- A slip ring sits in the fixed, hollow spindle of a turning camera head. This part makes its rotor turn with the head, so that the thin leads aren't twisted. It carries only the ring's drag.
- Datum: the turning axis, at the top of the head's platform.
- Platform: 4 thick, with a 34 mm hole in its middle and M3 threads at y 21 and 28. Only its underside is free.
- Spindle: bore 15.6, lower end at height -2.
- Rotor: 8 mm across, from height 2 upward, with a flat at y 3.5 that is 7 high.
- A motor's top, |y| up to 14, can come to height -8.9.
- The leads leave downward through the same bore.
- 120 a year.

The load is tiny and the room is tight, so a folded strip of 1 mm stainless does it: stiff at this thickness, and cut without a tool.

The foot lies under the platform on two screws, which fix its angle. It runs inward below the spindle with 2 mm to spare, then turns up as a finger. The finger's inner face lies at y 3.5, flat against the rotor, and reaches height 8, so 6 mm of the flat are backed.

The finger is only 4 wide. Its outer corners turn at a radius of 4.9 inside a bore of 7.8, which leaves the leads their way out. From y 10 to 16 the strip widens to 9 to take the 3.4 screw holes. The foot's underside is at -5, nearly 4 above the motor at its highest, and the screws sit beside the motor.

CAD program (CadQuery, mm):

```python
"""Rotor arm. Its finger reaches up the spindle to the rotor's flat, and turns it with the head, so that the leads needn't."""

import cadquery as cq

PLATFORM_T = 4
ROTOR_ARM_T, ROTOR_ARM_SCREWS = 1, [(0, y) for y in (21, 28)]
ROTOR_Z = 2
ROTOR_FLAT = 3.5
CLEAR = {2: 2.4, 2.5: 2.9, 3: 3.4, 4: 4.5, 5: 5.5, 6: 6.6, 8: 9, 12: 13}

end, top = ROTOR_ARM_SCREWS[1][1] + 4.5, ROTOR_Z + 6

# The section of bent sheet, with an inner bend radius of its thickness
folded = (
    cq.Workplane("YZ")
    .moveTo(end, -PLATFORM_T)
    .lineTo(ROTOR_FLAT + 2 * ROTOR_ARM_T, -PLATFORM_T)
    .tangentArcPoint((ROTOR_FLAT + ROTOR_ARM_T, -PLATFORM_T + ROTOR_ARM_T), relative=False)
    .lineTo(ROTOR_FLAT + ROTOR_ARM_T, top)
    .lineTo(ROTOR_FLAT, top)
    .lineTo(ROTOR_FLAT, -PLATFORM_T + ROTOR_ARM_T)
    .tangentArcPoint((ROTOR_FLAT + 2 * ROTOR_ARM_T, -PLATFORM_T - ROTOR_ARM_T), relative=False)
    .lineTo(end, -PLATFORM_T - ROTOR_ARM_T)
    .close()
    .extrude(5, both=True)
)

half = [(2, 0), (2, 10), (4.5, 16), (4.5, 40)]
outline = (
    cq.Workplane("XY")
    .polyline(half + [(-x, y) for x, y in half[::-1]])
    .close()
    .pushPoints(ROTOR_ARM_SCREWS)
    .circle(CLEAR[3] / 2)
    .extrude(20, both=True)
)

arm = folded.intersect(outline)

result = arm
```
